- Carries a 9 g servo, which turns a sensor head, in front of a robot's deck.
- Datum: the deck's front edge and top face. Forward is positive.
- Deck: 2 mm sheet with 4.2 mm holes on an 8 mm grid, the first row 4 mm behind the edge.
- Servo: case 22.6 x 12.2 mm, standing across the robot. Its ears are 2.4 mm thick with screw holes 28 mm apart, and their top face is 4.8 mm below the case's top. A 4 mm gear tower stands on the case.
- The output must be 15 to 20 mm forward of the edge. The gear tower may rise at most 10 mm above the deck, as total height is limited.
- Load: head and servo, under 30 g, with quick reversals.
- Spare 4.2 mm holes on the grid are welcome.
- 2,000 a year, assembled by pupils.

Height settles the arrangement. If the plate lies on the deck and the servo hangs beneath it, the ears' top face is level with the deck and the gear tower ends 8.8 mm above it. Only the case's top comes through the plate.

That makes the part a flat blank, 34 x 40 mm, laser-cut from 2 mm 5052-H32. The window is 23.2 x 12.6 mm, 0.2 to 0.3 mm larger than the case on each side. Two M2 threads, 28 mm apart, take screws that come up through the ears. The sheet gives them five turns, so no loose nuts are needed beside the case.

The rear row of holes bolts to the deck's first row, with 8 mm of overlap. The window's centre is then 17 mm in front of the edge. Twelve 4.2 mm holes on the 8 mm grid fill the rest; two are used, the others are spare.

CAD program (build123d, mm):

```python
"""Servo plate. The origin is the middle of its underside, 12 mm in front of the deck's edge and level with the deck's top face; forward is -y."""

from build123d import *

GRID = 8
GRID_HOLE = 4.2
M2 = 2
PLATE_T = 2
EAR_HOLES = 28
SERVO_PLATE_W, SERVO_PLATE_L, SERVO_PLATE_R = 34, 40, 1.5
WINDOW_L, WINDOW_W, WINDOW_Y = 23.2, 12.6, -5  # takes a 9 g servo
SERVO_PLATE_HOLES = [(i * GRID - 1.5 * GRID, j * GRID) for j in (-2, 1, 2) for i in range(4)]
SERVO_TAPS = [(s * EAR_HOLES / 2, WINDOW_Y) for s in (-1, 1)]


def servo_plate_outline():
    with BuildSketch() as outline:
        RectangleRounded(SERVO_PLATE_W, SERVO_PLATE_L, SERVO_PLATE_R)
        with Locations((0, WINDOW_Y)):
            RectangleRounded(WINDOW_L, WINDOW_W, 0.6, mode=Mode.SUBTRACT)
        with Locations(*SERVO_PLATE_HOLES):
            Circle(GRID_HOLE / 2, mode=Mode.SUBTRACT)
    return outline.sketch


outline = servo_plate_outline()
with BuildPart() as plate:
    extrude(outline, amount=PLATE_T)
    with Locations(*SERVO_TAPS):
        Hole(M2 / 2)

result = plate.part
```
